Each of two pinion shafts in a robot wrist runs in a pair of 12 × 24 × 10 mm angular contact bearings. Something has to hold the inner rings of a pair apart, and that is your part.

The steel shaft is 12.01 mm in diameter. The facing sides of the inner rings are 57.5 mm apart, and may be touched up to 15.8 mm diameter. A fixed ring of 20 mm bore and the same length keeps the outer rings apart. If the two lengths differ, the bearings run loose or tight.

An end screw clamps the inner rings and this part along the shaft with up to 8 kN. The shaft turns at up to 1,700 rpm in oil and warms with its bearings. Two go into each wrist, 400 a year.

This is a strut between two bearing rings, and its length matters more than anything else. It is turned from both ends and then ground in one set-up with the fixed outer ring. The ring stands on a 0.03 mm foil meanwhile and comes out that much shorter, so the pair matches once it is clamped.

C45 steel grows with the steel shaft, so the clamp force stays when the wrist warms up. The 12.5 mm bore slides over the shaft with 0.25 mm all round, so the sleeve needs no fitted bore. The outside is 15.3 mm. The inner rings allow 15.8 mm, but that holds only for a sleeve in the middle. This one can lie 0.25 mm to one side, where an outside of 15.8 mm would reach 16.3 mm.

That leaves a wall of 1.4 mm and 61 mm² of section. At 8 kN the stress is 131 MPa, still well below the yield of C45. The ends have no chamfer, which keeps the full width of this thin wall in contact. Between sleeve and fixed ring there are 2.35 mm of air.

The clamp also shortens the sleeve, at 8 kN by 0.036 mm. Ground to the same length as the fixed ring, it would let the bearings run tight. So it is 57.53 mm long, 0.03 mm longer than the ring. The other 0.006 mm is what the ring, with 131 mm² of section, gives under a clamp of 3 kN. The ring's designer is asked for about that force; each kN more or less moves the ring's length by only 0.002 mm. The sleeve's shortening follows the force of the end screw, so that screw's designer is asked for a set torque: about 7 N m, which gives 8 kN on its M5 thread.

The part in CadQuery (millimetres):

```python
"""Pinion sleeve."""

import cadquery as cq

SHIM_T = 0.5

PINION_SPAN = 58 - SHIM_T  # between the bearings, and the length of the fixed ring
CLAMP_LOSS = 0.03  # by which its clamp shortens the sleeve more than the ring; the sleeve is ground longer to make up for it

# between the inner rings, and within their faces even when it lies to one side
result = cq.Workplane("XY").circle(15.3 / 2).circle(12.5 / 2).extrude(PINION_SPAN + CLAMP_LOSS)
```
